This part closes the underside of an 800 g quadcopter and cools its electronics. Datum: a point on the midline in the plane of the body's lower rim; y runs to the tail, z up. The rim rises 4° toward the tail.

- Body outline: 62 mm wide, y -63.6 to 103.6, corners cut at the tail.
- Six bosses for 2.2 mm screws: (±17.5, -57.6), (±26.3, 43.5), (±22, 97.5), ending 0.2 mm above the rim.
- Hot faces: 26 x 20 mm at y 15, z 5, and 40 x 20 mm at y 74, z 8. Together about 8 W, through pads 1 mm thick when squeezed.
- Sensors look down at y -36 (9 mm wide) and y -12 (5 mm), from a module at z 0.1.
- Feet with 3 mm pegs at (±25.5, -57) and (±23.5, 79); 12 N on each rear foot at landing.
- Ground at z -13.5. Propeller wash, 40 °C. 10,000 a year.

Eight watts must leave through the floor, so the floor itself is the heat sink. I die-cast it in A380: fins, pedestals and collars come from one tool, where milling would take machine time on each of 10,000.

The floor is 1.3 mm thick. Eleven lengthwise fins, 1.6 mm high at 5 mm pitch, raise the cooled area to about 0.0155 m². At an assumed 40 W/m²K in the wash, 8 W warms it by about 13 K; that needs a test.

Two pedestals rise to the pads, each with a 0.4 mm rim that locates its pad. They are cored from below by deep grooves, which leave a 1.4 mm roof and add surface. The grooves also avoid thick metal. At y 15 those at the fins' pitch end at x ±9 and alone would leave a solid flank about 6 mm thick on each side, over four times the floor, where the casting would tend to shrink and form pores. So each flank has one more deep groove, 2.6 mm wide at x ±12.1, which leaves walls of about 1.4 to 2.4 mm. Eight slots near the ends let air into the room above.

Screw heads sink into counterbores, and collars surround the two sensors. Flat seats interrupt the fins at the feet; 12 N on 8 x 15 mm is only 0.1 MPa. The plate is painted.

The part in CadQuery (millimetres):

```python
"""Belly plate. Here z = 0 is the ground, 13.5 mm below the brief's datum; x and y are the same."""

import math
import cadquery as cq

SIDES = (1, -1)
DRAFT = 0.8
HEAD_HOLE = 4.6
BARREL_H = 11.6
LUG_GAP = 0.2
UPPER_LUG = 4.2
HALF, FRONT_WALL, TAIL = 31.5, -64, 104
RIM = 29 + BARREL_H + LUG_GAP + UPPER_LUG
KEEL, KEEL_SLOPE = 13.5, 4  # the body's lower edge at y = 0, and its rise toward the tail
HULL_HALF = [(HALF, FRONT_WALL, 2.5), (HALF, 94, 7), (25.5, TAIL, 6)]
BELLY_SCREWS = [(s * x, y) for x, y in ((17.5, -57.6), (26.3, 43.5), (22, 97.5)) for s in SIDES]
FEET = {"front": (25.5, -57), "rear": (23.5, 79)}  # x, y
BOARD_Z = 21.5
RADIO_Y, RADIO_SIZE = 15, (36, 26, 3)
RADIO_PAD = (26, 20)
DRIVE_PAD = (40, 20)
DRIVE_PAD_Y = 74
PAD_GAP = 1
SENSOR_YS, SENSOR_DS = (-36, -12), (9, 5)
BELLY_DEPTH, BELLY_WALL, BELLY_LAND, FIN_H, FIN_PITCH = 2.6, 1.3, 0.8, 1.6, 5


def slope(degrees):
    return math.tan(math.radians(degrees))


def both(half):
    """A closed outline from its +x half."""
    return [*half, *[(-x, y, r) for x, y, r in reversed(half)]]


def corners(points):
    """Each corner (x, y, radius) of an outline, with the directions that lead into it and out of it."""
    spots = [cq.Vector(x, y) for x, y, _ in points]
    for k, (_, _, r) in enumerate(points):
        following = spots[(k + 1) % len(spots)]
        yield spots[k], r, (spots[k] - spots[k - 1]).normalized(), (following - spots[k]).normalized()


def inset(points, by):
    """A convex outline that runs against the clock, moved inward."""
    moved = []
    for p, r, a, b in corners(points):
        q = p + cq.Vector(-a.y - b.y, a.x + b.x) * (by / (1 + a.dot(b)))
        moved.append((q.x, q.y, max(r - by, 0.2)))
    return moved


def outline(points, z):
    """A wire parallel to the belly plane from corners (x, y, radius)."""
    path = cq.Workplane(BELLY_PLANE).workplane(offset=z)
    for k, (p, r, a, b) in enumerate(corners(points)):
        turn = a.getAngle(b) / 2
        reach = r * math.tan(turn)
        start, end = p - a * reach, p + b * reach
        middle = p + (b - a).normalized() * (r / math.cos(turn) - r)
        path = path.lineTo(start.x, start.y) if k else path.moveTo(start.x, start.y)
        path = path.threePointArc((middle.x, middle.y), (end.x, end.y))
    return path.close().val()


def prism(x, y, w, l, r, start, end, draft):
    """A block with round corners that narrows from start to end."""
    by = abs(end - start) * slope(draft)
    base = cq.Sketch().rect(w, l).vertices().fillet(r)
    tip = cq.Sketch().rect(w - 2 * by, l - 2 * by).vertices().fillet(r - by)
    return (
        cq.Workplane("XY", origin=(x, y, start))
        .placeSketch(base, tip.moved(cq.Location((0, 0, end - start))))
        .loft(ruled=True)
    )


def peg(x, y, start, end, d, draft):
    """A round of diameter d at start, which narrows toward end."""
    high = end - start
    cone = cq.Solid.makeCone(d / 2, d / 2 - high * slope(draft), high, cq.Vector(x, y, start))
    return cq.Workplane(obj=cone)


def keel(y):
    return KEEL + y * slope(KEEL_SLOPE)


HULL = both(HULL_HALF)
BELLY_PLANE = cq.Plane(origin=(0, 0, KEEL), xDir=(1, 0, 0), normal=(0, -slope(KEEL_SLOPE), 1))


def belly_skin(levels):
    """The hull's plan lofted through levels (height, inset)."""
    hull = inset(HULL, 0.1 + (RIM - KEEL) * slope(DRAFT))
    plan = [(x, y / math.cos(math.radians(KEEL_SLOPE)), r) for x, y, r in hull]
    return cq.Workplane(obj=cq.Solid.makeLoft([outline(inset(plan, by), z) for z, by in levels], True))


def belly_floor(y):
    return keel(y) - BELLY_DEPTH


def foot_seat(end):
    return belly_floor(FEET[end][1] - FOOT_PLAN[end][1] / 2) - FIN_H - 0.2


FOOT_PLAN = {"front": (7, 8), "rear": (8, 15)}
FOOT_PEG = 3
SENSOR_Z = 13.6  # underside of the downward sensor module
RADIO_PAD_Z, DRIVE_PAD_Z = BOARD_Z - RADIO_SIZE[2] - PAD_GAP, BOARD_Z - PAD_GAP
PEDESTALS = [(RADIO_Y, RADIO_PAD, RADIO_PAD_Z), (DRIVE_PAD_Y, DRIVE_PAD, DRIVE_PAD_Z)]
AIR_SLOTS = (-53, 95)
FINS = [k * FIN_PITCH for k in range(-5, 6)]
GROOVES = [x + FIN_PITCH / 2 for x in FINS[:-1]]


def belly_screw_seat(y):
    return keel(y) - 1


def grooves():
    """The room between the fins and beside them."""
    low, lean = -BELLY_DEPTH - FIN_H - 0.1, FIN_H * slope(6)
    end = cq.Plane(origin=(0, 0, KEEL), xDir=(1, 0, 0), normal=BELLY_PLANE.yDir * -1)
    spans = [(x - 1.9, x + 1.9) for x in GROOVES] + [(FINS[-1] + 0.6, 40), (-40, FINS[0] - 0.6)]
    room = cq.Workplane(end).workplane(offset=70)
    for x0, x1 in spans:
        room = room.polyline(
            [(x0, low), (x1, low), (x1 - lean, -BELLY_DEPTH), (x0 + lean, -BELLY_DEPTH)]
        ).close()
    return room.extrude(-180)


def belly_hollows():
    """Deep grooves in the pedestals, air slots, counterbores and the sensors' windows."""
    return (
        [
            prism(x, y, 2.9, long - 1, 1, belly_floor(y) - 1, top - 1.4, 3)
            for y, (wide, long), top in PEDESTALS
            for x in GROOVES
            if abs(x) < wide / 2 - 1
        ]
        # core the radio pedestal's flanks
        + [
            prism(s * 12.1, RADIO_Y, 2.6, RADIO_PAD[1] - 1, 1, belly_floor(RADIO_Y) - 1, RADIO_PAD_Z - 1.4, 3)
            for s in SIDES
        ]
        + [prism(x, y, 2.9, 6, 1, belly_floor(y) - 1, belly_floor(y) + 2.2, 3) for y in AIR_SLOTS for x in GROOVES[3:7]]
        + [peg(x, y, belly_floor(y) - 2.5, belly_screw_seat(y), HEAD_HOLE + 0.4, 3) for x, y in BELLY_SCREWS]
        + [peg(0, y, belly_floor(y) - 2.5, SENSOR_Z + 0.1, d + 1, 3) for y, d in zip(SENSOR_YS, SENSOR_DS)]
    )


def make_belly_plate():
    feet = [(end, s * x, y) for end, (x, y) in FEET.items() for s in SIDES]
    above_floor = (
        cq.Workplane("YZ")
        .polyline([(-70, belly_floor(-70) + 0.6), (110, belly_floor(110) + 0.6), (110, 30), (-70, 30)])
        .close()
        .extrude(70, both=True)
    )

    part = belly_skin([(0, 0), (-BELLY_LAND, 0.09), (-BELLY_DEPTH - FIN_H, 1.9)])
    wall = 1.15 * BELLY_WALL - 0.1
    bottom = BELLY_WALL - BELLY_DEPTH
    part = part.cut(belly_skin([(0.2, wall), (bottom, wall + (0.2 - bottom) * slope(25))]))
    part = part.cut(grooves())

    # Pedestals under the thermal pads, screw seats, foot seats and the sensors' collars
    for y, (w, l), top in PEDESTALS:
        part = part.union(prism(0, y, w + 4.4, l + 4.4, 3.2, top - 8, top + 0.4, 6).intersect(above_floor))
    for x, y in BELLY_SCREWS:
        part = part.union(peg(x, y, belly_floor(y) + 0.4, keel(y) + 0.2, 7, 5))
    for y, d in zip(SENSOR_YS, SENSOR_DS):
        part = part.union(peg(0, y, belly_floor(y) + 0.6, SENSOR_Z, d + 4, 3))
    for end, x, y in feet:
        part = part.union(prism(x, y, *FOOT_PLAN[end], 2, belly_floor(y) + 0.7, foot_seat(end), 3))

    for hollow in belly_hollows():
        part = part.cut(hollow)
    for y, (w, l), top in PEDESTALS:
        part = part.cut(prism(0, y, w + 0.2, l + 0.2, 1.1, top + 0.5, top, 5))

    part = part.cut(cq.Workplane("XY").pushPoints(BELLY_SCREWS).circle(2.5 / 2).extrude(30))
    return part.cut(cq.Workplane("XY").pushPoints([(x, y) for _, x, y in feet]).circle(FOOT_PEG / 2).extrude(30))


result = make_belly_plate()
```
